On a toy robot's chest, one piece carries both arms and the hinge of the hood above them. Use x from the centre plane, y rearward, z up. It sits on the torso at y 10, which has 2 mm dowels at (x ±6, z 97) and screw pilots at (±12.5, 97.3). Each arm has a 3.4 mm journal at (±20.5, 97.7) and a 4.2 mm snap stud at (±27, 106.6); its bars pass in front of y 7.7 and behind y 10.3. The hood turns 108° on a 2 mm steel pin along x at (y 5, z 109), with brackets out to x ±15. A slider's head, 3.2 mm wide, moves on the centre above z 95.8. Folded into a truck, the robot lies with the floor at y -11. A child will press the hood down there, and the arms' wheels touch first; they must not take the whole push. 100,000 a year.

The arms' bars leave 2.6 mm between them, so the yoke is a 2 mm plate in ABS with 0.3 mm free on each side. The four arm pivots are plain holes, 0.2 mm over their journals.

Two lugs, about 3 mm thick, stand forward just outside the hood's brackets and hold the hinge pin. The left one grips its knurl and the right one lets it slide, so the pin goes in from the left. Each lug runs on as a skid to y -8, which is 3 mm above the floor in the truck. When the hood is pressed, the arms give a little and then the skids land and take the rest of the push from the hinge pin straight to the floor.

One dowel hole is round and the other a slot, so small errors in spacing don't matter. A notch on the centre lets the slider's head in. The lugs' holes need a slide on each side of the mould.

The part in CadQuery (millimetres):

```python
"""Shoulder yoke."""

import math
import cadquery as cq

RIB_DRAFT = 0.6
PLAY = 0.2  # on the diameter of a running fit
CEMENT = 0.1  # on the diameter of a locating dowel; here nothing is cemented
KNURL_GRIP = 0.02  # on the wire; the knurl stands 0.1 over it and is left undrawn
LEAD = 0.3  # lead-in chamfers
PIN = 2
CLEAR = 2.6
CUP_SLOT = 0.4


def swung(point, centre, angle):
    """A point turned anticlockwise about a centre."""
    u, v, a = point[0] - centre[0], point[1] - centre[1], math.radians(angle)
    return centre[0] + u * math.cos(a) - v * math.sin(a), centre[1] + u * math.sin(a) + v * math.cos(a)


LIFT_ANGLE = 90
CHEST = (5, 109)
BONNET_TILT = 18  # the bonnet stands this much further nose-down on the robot than on the truck
FOLD = LIFT_ANGLE + BONNET_TILT
SHOULDER, OUTER_SHOULDER = (20.5, 97.7), (27, 106.6)
YOKE_Y = (8, 10)
JOURNAL = 3.4
SNAP_D = 4.2
CAM_PIN = (CHEST[0] - 3.7, CHEST[1] - 5.1)  # the bonnet's cross pin that works the slider
STROKE = swung(CAM_PIN, CHEST, -FOLD)[1] - CAM_PIN[1]
CHEST_SCREW = (12.5, 97.3)
YOKE_DOWEL = (6, 97)
FORK_W = 3
LUG_X = (15.3, 18)
SKID_Y = -8


def twin(point):
    """A point with its mirror image on the right side."""
    return [point, (-point[0], point[1])]


def yoke_holes(out=LUG_X[1] + 1):
    """The hinge pin's knurl grips in the left lug."""
    mouth, end, r = LUG_X[1] + 0.05, LUG_X[0] - 1, (PIN - KNURL_GRIP) / 2
    left = (
        cq.Workplane("XY", origin=(0, *CHEST))
        .polyline([(end, 0), (end, r), (mouth - LEAD, r), (mouth, r + LEAD),
                   (mouth, PIN / 2 + LEAD), (out, PIN / 2 + LEAD), (out, 0)])
        .close()
        .revolve(360, (0, 0), (1, 0))
    )
    right = cq.Workplane("YZ", origin=(-out, *CHEST)).circle((PIN + 0.15) / 2).extrude(out - end)
    return left.union(right)


(front, back), outer = YOKE_Y, OUTER_SHOULDER

half = [(10, 92.6), (22.6, 93.8), (outer[0] + 3.9, outer[1] - 2.6), (outer[0], outer[1] + 2),
        (LUG_X[1], 107.5), (LUG_X[0], 107.5), (LUG_X[0], 100.7)]
plate = (
    cq.Workplane("XZ", origin=(0, back, 0))
    .polyline(half + [(-x, z) for x, z in reversed(half)])
    .close()
    .extrude(back - front)
    .edges("|Y")
    .edges(cq.selectors.BoxSelector((-23, front, 93), (23, back, 94)))
    .fillet(3)
)

boss = (
    cq.Workplane("XY", origin=(outer[0], 0, outer[1]))
    .polyline([(0, back), (4.6, back), (4.6, front), (4.3, front - 1.1),
               (3.3, front - 1.1), (3.2, front), (0, front)])
    .close()
    .revolve(360, (0, 0), (0, 1))
)

# Each lug runs on as a skid, which lands when the truck's bonnet is pressed down and so spares the arms
side = (
    cq.Workplane("YZ", origin=(10, 0, 0))
    .polyline([(back, 102), (SKID_Y, 103.5), (SKID_Y, 109.5), (-0.6, 110.5), (-0.6, 116.6), (back, 117)])
    .close()
    .extrude(15)
    .edges("|X and <Y").fillet(2.4)
    .edges(cq.selectors.NearestToPointSelector((17.5, -0.6, 110.5))).fillet(1)
    .edges(cq.selectors.NearestToPointSelector((17.5, -0.6, 116.6))).fillet(4)
)
lug = (
    cq.Workplane("XZ", origin=(sum(LUG_X) / 2, back, 107.5))
    .rect(LUG_X[1] - LUG_X[0] + 0.2, 35)
    .extrude(back - SKID_Y + 1, taper=RIB_DRAFT)
    .intersect(side)
)

yoke = plate
for feature in (boss, lug):
    yoke = yoke.union(feature).union(feature.mirror("YZ"))

yoke = yoke.cut(yoke_holes())

# the slider's head passes here on its way in
bottom = CHEST[1] - STROKE - 3.4
yoke = yoke.cut(
    cq.Workplane("XY", origin=(0, front, bottom))
    .box(FORK_W + 1, back - front, 110 - bottom, centered=(True, False, False))
)

# seen from the back, the sketch's x runs towards -X
x, z = YOKE_DOWEL
yoke = (
    yoke.faces(">Y").workplane(origin=(0, back, 0))
    .pushPoints(twin(SHOULDER)).cskHole(JOURNAL + PLAY, JOURNAL + PLAY + 2 * LEAD, 90)
    .pushPoints(twin(outer)).cskHole(SNAP_D + PLAY, SNAP_D + PLAY + 2 * LEAD, 90)
    .pushPoints(twin(CHEST_SCREW)).hole(CLEAR)
    .pushPoints([(-x, z)]).hole(PIN + CEMENT)
    .pushPoints([(x, z)]).slot2D(PIN + CEMENT + CUP_SLOT, PIN + CEMENT).cutThruAll()
)

result = yoke
```
